This part carries a robot arm's first joint above a steel table, which has eight M12 threads evenly spaced from 0° on a 296 mm circle, and 10 mm dowels at 22.5° and 202.5° on the same circle. The joint's drive has a flange 214 mm across and 16 mm thick, whose seat must lie 320 mm above the table, with twelve M8 screws, 35 mm long, on a 195 mm circle, a 6 mm dowel at 45° on that circle and a 172 mm body that hangs 160 mm below; the next link turns at 353 mm height with a radius of 117 mm. A socket with an M25 x 1.5 barrel and a 34 mm sealing collar enters at 67.5°, 70 mm up, and an M5 earth screw at 190°, 287 mm up; the arm brings 1,700 N m of tilting moment and as much torque, sealing is IP54, and 100 are needed a year.

The job is a stiff hollow post with an accurate seat inside its top. At 100 a year I sand-cast it in A356 round one core, flange up, then turn both ends.

The body tapers from 262 mm across above the flange to 236 mm at the top, 351 mm up. Its wall thins from about 11.5 to 7.5 mm. Near the top, 1,700 N m gives only some 5.5 MPa, so stiffness and casting set the wall, not strength.

The drive's seat is a 20 mm thick ring, so the M8 screws hold in 19 mm of thread. The bore below it, 172 mm H8, centres the drive. The bottom is open, so the drive's plugs can be reached before the foot goes on the table.

The foot flange is 330 mm across and 18 mm thick; each M12 screw sees at most 4 x 1,700 / (8 x 0.296) = 2.9 kN. A 36 mm spot face, 3 mm deep, gives the socket's seal a flat on the cone. Four shallow flutes run up the outside.

The model, in FreeCAD:

```python
"""Arm foot."""

import FreeCAD as App
import Part
from FreeCAD import Vector
import math

TABLE_Z = 1180
J2_Z = 1675
SEAM = 2
PILOT = 3
WALL = 7
FOOT_D, FOOT_T, FOOT_PCD, FOOT_R, FOOT_NECK_R = 330, 18, 296, 131, 118
FOOT_PINS, FOOT_PIN, BASE_SOCKET_AT, EARTH_SCREW_AT = (22.5, 202.5), (10, 24), (67.5, 70), (190, 287)  # angles, and heights over the table
SPOT_D, SPOT_DEPTH = 36, 3  # the flat that the base socket seals on
FLUTE_ANGLES, FLUTE_D, FLUTE_DEPTH, FLUTE_TOP = range(30, 360, 90), 40, 3, 215  # shallow flutes that run out up the foot
SHOULDER_DROP = 142
FOOT_H = J2_Z - SHOULDER_DROP - SEAM - TABLE_Z


class LARGE:
    """Size 50"""
    flange_d, pcd, screw, pin = 214, 195, 8, (6, 16)
    body_d, out_z, seat_t = 172, 36, 20


BOLTS = 12
PIN_ANGLE, PIN_PLAY = 45, 0.1  # one dowel clocks each flange of a reducer
CLEAR = {3: 3.4, 4: 4.5, 5: 5.5, 6: 6.6, 8: 9, 10: 11, 12: 13.5}


def polar(radius, angles):
    """Points on a circle, at the angles given, or so many evenly spaced."""
    angles = [360 * k / angles for k in range(angles)] if isinstance(angles, int) else angles
    return [(radius * math.cos(math.radians(a)), radius * math.sin(math.radians(a))) for a in angles]


def bore(diameter, depth, points=((0, 0),), z=0):
    """Holes from height z downward."""
    return Part.makeCompound([Part.makeCylinder(diameter / 2, depth, Vector(x, y, z), Vector(0, 0, -1))
                              for x, y in points])


def circles(shape, radius):
    """The round edges of a radius."""
    return [e for e in shape.Edges if isinstance(e.Curve, Part.Circle) and abs(e.Curve.Radius - radius) < 1e-3]


def rim(size):
    """How far a housing's rim stands over the reducer's seat."""
    return size.out_z - PILOT - SEAM


def seat_back(size):
    return rim(size) + size.seat_t


def cut_drive_seat(part, size, top):
    seat = top - rim(size)
    part = part.cut(bore(size.flange_d + 2, rim(size), z=top))
    part = part.cut(bore(size.body_d, seat_back(size) + 1, z=top))
    part = part.cut(Part.makeCone(size.body_d / 2 - 1, size.body_d / 2 + 0.5, 1.5, Vector(0, 0, seat - 1.5)))
    part = part.cut(bore(size.screw, size.seat_t + 1, polar(size.pcd / 2, BOLTS), seat))
    return part.cut(bore(size.pin[0], size.pin[1] / 2, polar(size.pcd / 2, [PIN_ANGLE]), seat))


def on_foot(angle, height):
    """A place on the foot's cone, square to its skin; x looks down."""
    slope = (FOOT_R - FOOT_NECK_R) / (FOOT_H - FOOT_T)
    turn = App.Placement(Vector(0, 0, 0), App.Rotation(Vector(0, 0, 1), angle))
    tilt = App.Rotation(Vector(0, 1, 0), 90 - math.degrees(math.atan(slope)))
    return turn * App.Placement(Vector(FOOT_R - slope * (height - FOOT_T), 0, height), tilt)


def foot_skin():
    flange = Part.makeCone(FOOT_D / 2, FOOT_D / 2 - 0.5, FOOT_T)
    skin = flange.fuse(Part.makeCone(FOOT_R, FOOT_NECK_R, FOOT_H - FOOT_T, Vector(0, 0, FOOT_T)))
    skin = skin.removeSplitter()
    skin = skin.makeFillet(4, circles(skin, FOOT_R))
    for angle in FLUTE_ANGLES:
        low = on_foot(angle, FOOT_T + 10).multVec(Vector(0, 0, FLUTE_D / 2 - FLUTE_DEPTH))
        high = on_foot(angle, FLUTE_TOP).multVec(Vector(0, 0, FLUTE_D / 2))
        skin = skin.cut(Part.makeCylinder(FLUTE_D / 2, FLUTE_TOP, low, high - low))
    return skin


def foot_room():
    under = FOOT_H - seat_back(LARGE)
    top_r = FOOT_NECK_R - WALL + 1.5
    room = Part.makeCone(FOOT_R - WALL - 4, top_r, under)
    return room.makeFillet(6, circles(room, top_r))


foot = foot_skin().cut(foot_room())
foot = cut_drive_seat(foot, LARGE, FOOT_H)
foot = foot.cut(bore(CLEAR[12], FOOT_T, polar(FOOT_PCD / 2, 8), FOOT_T))
foot = foot.cut(bore(FOOT_PIN[0] + PIN_PLAY, FOOT_T, polar(FOOT_PCD / 2, FOOT_PINS), FOOT_T))
for at, thread in ((BASE_SOCKET_AT, 25), (EARTH_SCREW_AT, 5)):
    foot = foot.cut(bore(thread, 16, z=1).transformed(on_foot(*at).toMatrix()))
foot = foot.cut(bore(SPOT_D, SPOT_DEPTH + 1, z=1).transformed(on_foot(*BASE_SOCKET_AT).toMatrix()))

result = foot.removeSplitter()
Part.show(result)
```
